This is the table on which the lower half of a foam mould stands. Datum is its centre.

- **Mould, above:** 80 kg, four M10 screws at x = ±262, y = ±150, and two 10 mm dowels, in H7 holes, at x = ±262, y = 0. It needs a flat surface with nothing standing proud.
- **Rim, below:** bars 20 mm wide, flush with a 600 x 550 mm outline. They have M6 threads at x = ±72 and ±216 on y = ±265, and at y = ±75 and ±225 on x = ±290.
- **Guide rods, below:** four, 25 mm in diameter, with M16 threads in their ends, at x = ±205, y = ±240.
- **Air bag, below:** 400 x 360 mm, pushing up with 23 kN.

It rises by up to 25 mm in each of 40,000 cycles a year. Foam gets spilled on it. 120 a year.

Bag and mould press on opposite faces, so the plate is mostly squeezed between them, and its fixings set the thickness. At 15 mm, an M16 countersink 34 mm wide still leaves about 7 mm under the cone, and the M10 threads are 1.5 diameters long.

The outline is 600 x 550 mm, flush with the rim. Four M16 and sixteen M6 screws sit in 90 degree countersinks, so the top stays flat for the mould and easy to scrape clean. The 17.5 mm rod holes leave 0.75 mm all round the M16 thread.

The M10 and dowel holes go right through. They lie 62 mm outside the bag's edge, so a long screw can't reach it. The plate is S235, about 39 kg, laser cut, then drilled, tapped and reamed in one jig, and painted with the dowel holes and threads plugged.

CAD program (FreeCAD, mm):

```python
"""Platen. The origin is the centre of its underside; the mould stands on z = 15."""

import FreeCAD as App
import Part
from FreeCAD import Vector

SIDES = (-1, 1)  # near and far, or rear and front
LEAD = 0.5  # lead-in chamfer of bores and pins
BASE_L, BASE_W = 600, 550
MOULD_X, MOULD_Y, MOULD_THREAD, DOWEL_D = 262, 150, 10, 10
MOULD_SCREWS, DOWELS = [(sx * MOULD_X, sy * MOULD_Y) for sx in SIDES for sy in SIDES], [(s * MOULD_X, 0) for s in SIDES]
M6_CLEAR = 6.6
PLATEN_T = 15
RIM_W = 20
RIM_SIDE_X, RIM_END_Y = (-216, -72, 72, 216), (-225, -75, 75, 225)
RIM_X = (BASE_L - RIM_W) / 2
RIM_Y = (BASE_W - RIM_W) / 2
RIM_SCREWS = [(x, s * RIM_Y) for s in SIDES for x in RIM_SIDE_X] + [(s * RIM_X, y) for s in SIDES for y in RIM_END_Y]
M6_CSK = 13.5
M16_CLEAR = 17.5
M16_CSK = 34
GUIDE_X, GUIDE_Y = 205, 240
GUIDES = [(sx * GUIDE_X, sy * GUIDE_Y) for sy in SIDES for sx in SIDES]


def plate(length, width, thickness, r):
    flat = Part.makeBox(length, width, thickness, Vector(-length / 2, -width / 2, 0))
    upright = [e for e in flat.Edges if e.BoundBox.ZLength > thickness / 2]
    return flat.makeFillet(r, upright)


def countersunk(d, csk, thickness):
    """The room of a through hole with a 90 degree countersink at the top."""
    depth = (csk - d) / 2
    hole = Part.makeCylinder(d / 2, thickness - depth)
    sink = Part.makeCone(d / 2, csk / 2, depth, Vector(0, 0, thickness - depth))
    return hole.fuse(sink)


def seat(d, thickness):
    """The room of a reamed through hole, with a lead-in at both mouths."""
    bottom = Part.makeCone(d / 2 + LEAD, d / 2, LEAD)
    bore = Part.makeCylinder(d / 2, thickness - 2 * LEAD, Vector(0, 0, LEAD))
    top = Part.makeCone(d / 2, d / 2 + LEAD, LEAD, Vector(0, 0, thickness - LEAD))
    return bore.multiFuse([bottom, top])


guide_hole = countersunk(M16_CLEAR, M16_CSK, PLATEN_T)
rim_hole = countersunk(M6_CLEAR, M6_CSK, PLATEN_T)
dowel_seat = seat(DOWEL_D, PLATEN_T)

holes = [guide_hole.translated(Vector(x, y, 0)) for x, y in GUIDES]
holes += [rim_hole.translated(Vector(x, y, 0)) for x, y in RIM_SCREWS]
holes += [Part.makeCylinder(MOULD_THREAD / 2, PLATEN_T, Vector(x, y, 0)) for x, y in MOULD_SCREWS]  # M10
holes += [dowel_seat.translated(Vector(x, y, 0)) for x, y in DOWELS]

platen = plate(BASE_L, BASE_W, PLATEN_T, 1).cut(holes)

result = platen.removeSplitter()
Part.show(result)
```
